A hand clamp's two nested levers hinge on this pin, which also runs through the coil of their spring. The levers have 10.3 mm holes in line, the outermost faces are 50 mm apart, and the coil between them has a bore of 11.7 mm; the pin goes in from one side once the spring is wound, and must then stay put. It carries up to 260 N across its axis, shared between the two ends, while the levers swing through about 28°, and it is splashed with solvent and wiped with ethanol; the yearly quantity is 6,000.

Stainless 304 takes the splashes and can be cold-headed from wire, which saves turning a whole bar down for one small head.

The shank is 10 mm, 0.3 mm loose in the holes, and guides the coil. Strength doesn't set this size: 130 N at each end over 78.5 mm² is only 1.7 MPa of shear.

A domed head, 12.5 mm across and 3.5 mm high, stops one side without a sharp edge towards the hand. On the other side an 8 mm groove, 1.05 mm wide, takes a standard E-clip. It starts 50.6 mm from the head, so the levers keep 0.6 mm of end play and turn freely. The groove is rolled and lies outside the ears, away from the cross load. The shank is 55 mm long, with a 1 mm chamfer at its tip to find the holes and the coil.

CAD program (FreeCAD, mm):

```python
"""Hinge pin."""

import math

import FreeCAD as App
import Part
from FreeCAD import Vector

BODY_W = 25
PIN_HEAD_D, PIN_HEAD_H, PIN_RIM = 12.5, 3.5, 0.8
PIN_D = 10
PIN_L = 55
PIN_CHAMFER = 1
PIN_GRIP = 2 * BODY_W + 0.6
GROOVE_D = 8
GROOVE_W = 1.05


def pin_dome():
    """The crown of the pin's head, as (r, z)."""
    rise = PIN_HEAD_H - PIN_RIM
    radius = ((PIN_HEAD_D / 2) ** 2 + rise ** 2) / (2 * rise)
    half = math.asin(PIN_HEAD_D / 2 / radius) / 2
    middle = Vector(radius * math.sin(half), 0, PIN_HEAD_H - radius * (1 - math.cos(half)))
    return Part.Arc(Vector(0, 0, PIN_HEAD_H), middle, Vector(PIN_HEAD_D / 2, 0, PIN_RIM))


outline = Part.makePolygon([Vector(r, 0, z) for r, z in (
    (PIN_HEAD_D / 2, PIN_RIM),
    (PIN_HEAD_D / 2, 0),
    (PIN_D / 2, 0),
    (PIN_D / 2, -PIN_GRIP),
    (GROOVE_D / 2, -PIN_GRIP),
    (GROOVE_D / 2, -PIN_GRIP - GROOVE_W),
    (PIN_D / 2, -PIN_GRIP - GROOVE_W),
    (PIN_D / 2, -PIN_L + PIN_CHAMFER),
    (PIN_D / 2 - PIN_CHAMFER, -PIN_L),
    (0, -PIN_L),
    (0, PIN_HEAD_H),
)])
profile = Part.Face(Part.Wire(outline.Edges + [pin_dome().toShape()]))
pin = profile.revolve(Vector(0, 0, 0), Vector(0, 0, 1), 360)

result = pin
Part.show(result)
```
